A steel pivot block on a wall lamp has a vertical well, open at the bottom, that holds a friction nut and mains leads. The opening needs a closure that a service person can remove.

- The opening, measured up from the block's underside: a recess 26.5 mm across and 1.2 mm deep, then an M25 × 1 thread that ends 8 mm up, then a 24 mm bore.
- Leads cross the well from 10 mm up; nothing may touch them.
- The closure lies flush with the underside, which people can see and touch.
- It comes out with an ordinary screwdriver.
- No load beyond its own tightening.
- Dry indoor air, black to match. Quantity: 4,000 a year.

With the thread given, what remains is how the plug stops, how it is turned and how far it goes in. It is turned from free-cutting steel bar, which threads cleanly, and the slot is milled afterwards.

A rim 26.2 mm across and 1.2 mm thick sits in the recess. It stops the plug flush and covers the thread's edge, so the joint shows only as a fine ring. Behind the rim a relief, 23.7 mm across and 1.5 mm wide, lets the threading tool run out; without it the rim would not seat.

The plug is 6.5 mm high in all, which leaves 3.5 mm below the leads and nearly 4 mm of threaded length, part of it chamfered for an easy start. The screwdriver slot is 14 × 2.4 mm and 2 mm deep. Only the outer face is painted: paint in a 1 mm pitch thread would jam it, and the bare thread also earths the plug.

The model, in CadQuery:

```python
"""Block plug. Its rim seats flush in the block; a screwdriver turns it."""

import cadquery as cq

PLUG_THREAD = 25
PLUG_H = 6.5
PLUG_RELIEF = (23.7, 1.5)
PLUG_D = 26.2
PLUG_RIM = 1.2
PLUG_SLOT = (14, 2.4, 2)


def make_ring(bore, d, t):
    return cq.Workplane("XY").circle(d / 2).circle(bore / 2).extrude(t)


rim = cq.Workplane("XY").circle(PLUG_D / 2).extrude(PLUG_RIM)
relief = make_ring(PLUG_RELIEF[0], PLUG_D, PLUG_RELIEF[1]).translate((0, 0, PLUG_RIM))
slot = cq.Workplane("XY").slot2D(*PLUG_SLOT[:2]).extrude(PLUG_SLOT[2])

plug = (
    cq.Workplane("XY")
    .circle(PLUG_THREAD / 2)
    .extrude(PLUG_H)
    .edges(">Z")
    .chamfer(0.65)
    .union(rim)
    .cut(relief)
    .cut(slot)
)

result = plug
```
